Three short water lines must pass through the shelf above a robot's washing bay: feed, drain and spill return. One part should serve all three.

Heights are from the floor. The shelf has a bored boss for each line, 8.2 mm across, from 118 to 124.5. Above it, a silicone hose of 7 mm bore and 10 mm outside pushes on; it needs 10.5 mm of grip and a 6 mm clip. Below, the feed line ends free over a washboard whose highest edge is at 12.5; the washboard is lifted by 7 mm to take it out, and must not touch the line then. The spill line ends free just behind it. The drain line takes a piece of the same hose on its lower end, with 10 mm of grip.

Flow is 0.25 litres a minute of water with some detergent, at no pressure worth naming. We need 150,000 a year.

A plain tube does everything asked here, so I saw it from PVC stock and need no mould. PVC stands water and detergent and can be glued into the boss.

The outside is 8 mm: it leaves 0.1 mm all round for glue in the 8.2 mm bore, and stretches the 7 mm hose by 1 mm for grip. With a 1 mm wall the bore is 6 mm, so 0.25 l/min flows at 4,170 mm³/s over 28 mm², or 0.15 m/s.

One length of 120 mm serves all three lines. Set with its foot at 20.5 mm, it ends 8 mm above the washboard and stands 16 mm out of the boss, enough for hose and clip. The drain line can sit 4 mm higher and still has ample length at both ends. Both ends are square and alike, so it cannot be fitted the wrong way up.

CAD program (FreeCAD, mm):

```python
"""Wash pipe. Origin in the middle of its foot, which stands 20.5 above the floor, or 24.5 on the drain line."""

import FreeCAD as App
import Part
from FreeCAD import Vector

PIPE_L = 120.0
PIPE_D = 8.0


def rod(d, z0, z1):
    return Part.makeCylinder(d / 2, z1 - z0, Vector(0, 0, z0))


def make_wash_pipe():
    pipe = rod(PIPE_D, 0, PIPE_L)
    return pipe.cut(rod(PIPE_D - 2, 0, PIPE_L))


result = make_wash_pipe()
Part.show(result)
```
